Two of these parts face each other across a 2 mm slot that holds a liquid sample in a spectrophotometer's beam. We need 10,000 a year.

Positions are from the cell's foot and from the part's slot face:

- The cell is 45 mm high. Windows close the slot at front and back, 10 mm apart, and seal against this part over its full height.
- A floor block seals against the slot face from 0 to 2.5 mm up.
- A flat outer plate covers the back, with its seam 4.55 mm behind the slot face.
- Each window's mouth edge has a 0.3 mm break, which meets this part 4 mm behind the slot face at 44.7 mm up and 4.3 mm behind it at the rim.
- The beam is up to 8 mm wide, centred on the slot. None may pass beside the liquid.
- Liquid stands up to 32.5 mm. A hand-held pipette tip, 1 mm at its end, must find the slot.
- Neighbours are quartz glass, joined without filler.
- Cleaning is by bleach, ethanol and 121 °C steam.
- The shop's plate is 5 mm thick at most, and only open flat faces can be polished.

Light has to die inside this part, so it is solid black quartz glass, not a coated clear piece that cleaning could strip. It also fuses to its quartz neighbours.

The bar is 10 mm deep, 45 mm high and 4.55 mm thick, which leaves 0.45 mm of a 5 mm plate for truing both faces. Up to 37.5 mm the slot face is straight, so the highest liquid stays 5 mm below the change of shape. From there a flat slope runs back 4 mm over 7.2 mm of height, 29 degrees from upright, and guides the tip and stray drops into the slot. A level ledge would catch both.

The last 0.3 mm turns out to 45 degrees to carry on the windows' broken edge. A 0.25 mm land remains at the rim, so there is no feather edge.

The section is the same through the whole depth. Each blank can be sawn from plate and its slope ground straight across, and the slot face, slope and back stay open for lapping and polishing.

The part in CadQuery (millimetres):

```python
"""Black wall. Opaque bar that masks the beam and slopes up to the rim; the wetted face is z = 0.

Drawn lying flat: the foot is y = 0 and the cell's height runs along +Y.
"""

import cadquery as cq

BODY = 12.5  # standard cuvette, for a sprung holder of 12.65 to 13
HEIGHT = 45  # standard cuvette
PATH = 10  # between the windows: the depth of every piece of the core
SLOT = 2  # width of the sample chamber
MOUTH = 10  # between the tops of the funnel's slopes: square, so that the rim is even all round
FLOOR = 2.5  # foot to the chamber's floor
CHAMBER = 35  # floor to the funnel: 0.7 mL
SIDE = 0.7
BREAK = 0.3  # round the mouth of the fused cell, left by a pointed cone wheel
WALL = (BODY - SLOT) / 2 - SIDE
THROAT = FLOOR + CHAMBER
FLARE = (MOUTH - SLOT) / 2
FUNNEL_TOP = HEIGHT - BREAK

wall = (
    cq.Workplane("YZ")
    .polyline([(0, 0), (THROAT, 0), (FUNNEL_TOP, FLARE), (HEIGHT, FLARE + BREAK), (HEIGHT, WALL), (0, WALL)])
    .close()
    .extrude(PATH / 2, both=True)
)

result = wall
```
